Each conveyor roller of a pallet vehicle turns at its outer end on a ball bearing, which needs a fixed stub to sit on.

- Datum: the inner face of a 4 mm steel wall with an 11 mm hole for an M10 screw, driven from outside.
- The bearing, 20 x 47 x 14, lies from 10 to 24 mm off that wall, inside the roller. Its inner ring is 28.6 mm across at the face.
- The bearing must be free to move 2 mm toward the wall, as the roller is located at its other end.
- Behind the bearing the roller is open, 41 mm wide.
- Worst load: 3.5 kN across the stub, at the bearing.
- The stub must be kept from turning while the screw is tightened, through the 10 mm gap between roller and wall.
- 720 a year.

A plain turned piece with a collar answers all of this. The seat is 19.98, a slip fit for the 20 mm bearing that has to float. It runs 4 mm past the bearing's far side.

The collar stands against the wall and is 8 long, so 2 mm remain to the bearing. At 27 across it can touch only the inner ring. Two flats, 24 apart, take a thin spanner in the gap.

An M10 thread runs right through. The screw's clamping force of about 27 kN holds the load by friction: 0.15 x 27 = 4 kN, against 3.5. The bearing's middle is 17 from the wall and the collar ends at 8, so the seat bends there with 3.5 kN x 9 mm = 32 N m. On a 20 mm section with a 10 mm bore that is about 43 MPa, little for C45. Blackening keeps rust off without changing the fit.

The part in OpenSCAD (millimetres):

```openscad
/*
Roller pin. The roller's bearing floats on it, and a spanner holds its flats.

z runs along the pin toward the wall, whose inner face lies at z = 10; the bearing's near face lies at z = 0.
*/

$fn = 96;

ROLLER_GAP = 10;
ROLLER_FLOAT = 2;
ROLLER_PIN = [[19.98, -18, ROLLER_FLOAT], [27, ROLLER_FLOAT, ROLLER_GAP]];  // [diameter, start, end]
PIN_FLATS = 24;
EDGE = 0.5;
eps = 0.01;

module rod(diameter, z0, z1) {
    translate([0, 0, min(z0, z1)])
        cylinder(d = diameter, h = abs(z1 - z0));
}

module brick(xs, ys, zs) {
    translate([min(xs), min(ys), min(zs)])
        cube([abs(xs[1] - xs[0]), abs(ys[1] - ys[0]), abs(zs[1] - zs[0])]);
}

// The turned steps, with the open corners chamfered.
module turned(steps) {
    r0 = steps[0][0] / 2;
    r1 = steps[1][0] / 2;
    bottom = steps[0][1];
    shoulder = steps[1][1];
    top = steps[1][2];

    rotate_extrude()
        polygon([
            [0, bottom],
            [r0 - EDGE, bottom], [r0, bottom + EDGE],
            [r0, shoulder],
            [r1 - EDGE, shoulder], [r1, shoulder + EDGE],
            [r1, top - EDGE], [r1 - EDGE, top],
            [0, top]
        ]);
}

module pin() {
    difference() {
        turned(ROLLER_PIN);
        rod(10, ROLLER_PIN[0][1] - eps, ROLLER_GAP + eps);
        for (side = [-1, 1])
            brick([side * PIN_FLATS / 2, side * PIN_FLATS],
                  [-PIN_FLATS, PIN_FLATS],
                  [ROLLER_FLOAT - eps, ROLLER_GAP + eps]);
    }
}

pin();
```
